Cut meat waits in this part on top of a grinder until the user sweeps it into the feed hole: up to 2.5 kg in a heap. It is joined for good to a stainless feed collar, 62 mm across, whose top 1 mm must end flush with the floor around it. From the collar's axis it may reach 160 mm away from the machine's housing, 230 mm over the housing, and 140 mm toward the user. The collar sits on a neck only 64 mm wide, so weight far from the axis tries to tilt it. It touches food, goes into the sink after each use, and must have no corners that hold meat. Build rate: 1,500 a year.

A seamless pan with round corners is a drawing job. I draw it in one stroke from 1 mm 304 stainless, which can be welded to the collar and polished.

It is 302 × 206 mm and 46 mm high. The feed hole lies 37 mm off the middle, so the tray reaches 114 mm outward and 188 mm over the housing. That saves width, and the tilt it brings falls on the collar.

The walls lean out by 19°, so meat slides down and the punch comes free. Their last 10 mm stand nearly upright, and a 7 mm rim stiffens the edge. The inside radius at the floor is 4 mm, and the corners are 24 mm at the top of the slope, easy to wipe and to draw. The 62.2 mm hole is cut after drawing, so that it stays round and fits the collar for welding.

CAD program (CadQuery, mm):

```python
"""Tray. The origin is the middle of its underside; the collar's axis stands at x = -37, and +x points over the housing."""

from math import radians, tan
import cadquery as cq

TRAY_T, TRAY_L, TRAY_W, TRAY_H, TRAY_X = 1, 302, 206, 45, 37
TRAY_RIM, TRAY_BAND, TRAY_SLOPE, TRAY_CORNER, TRAY_FILLET = 7, 10, 19, 24, 4
COLLAR_R = 31
UP = (True, True, False)


def tray_form(t):
    """All that lies above the tray's upper skin (t = 0) or its lower skin (t = TRAY_T); z = 0 is the underside."""
    knee, rim = TRAY_H - TRAY_BAND - t * tan(radians(TRAY_SLOPE / 2)), TRAY_H + TRAY_T - t
    inset = (knee - TRAY_T + t) * tan(radians(TRAY_SLOPE))
    sections = [
        cq.Sketch()
        .rect(TRAY_L + 2 * (out - TRAY_RIM - TRAY_T), TRAY_W + 2 * (out - TRAY_RIM - TRAY_T))
        .vertices()
        .fillet(TRAY_CORNER + out)
        .moved(cq.Location(cq.Vector(0, 0, z)))
        for z, out in ((TRAY_T - t, t - inset), (knee, t), (rim, t + 0.4))
    ]
    top = cq.Workplane("XY", origin=(0, 0, rim)).box(TRAY_L + 120, TRAY_W + 120, 20, centered=UP)
    mouth = cq.selectors.BoxSelector(
        (-TRAY_L / 2, -TRAY_W / 2, rim - 0.1), (TRAY_L / 2, TRAY_W / 2, rim + 0.1)
    )
    return (
        cq.Workplane("XY")
        .placeSketch(*sections)
        .loft(ruled=True)
        .union(top)
        .faces("<Z")
        .edges()
        .fillet(TRAY_FILLET + t)
        .edges(mouth)
        .fillet(TRAY_FILLET + TRAY_T - t)
    )


outline = (
    cq.Workplane("XY")
    .box(TRAY_L, TRAY_W, TRAY_H + 5, centered=UP)
    .edges("|Z")
    .fillet(TRAY_CORNER + TRAY_RIM + TRAY_T)
)
collar = cq.Workplane("XY").center(-TRAY_X, 0).circle(COLLAR_R + 0.1).extrude(TRAY_H + 5)

result = tray_form(TRAY_T).cut(tray_form(0)).intersect(outline.cut(collar))
```
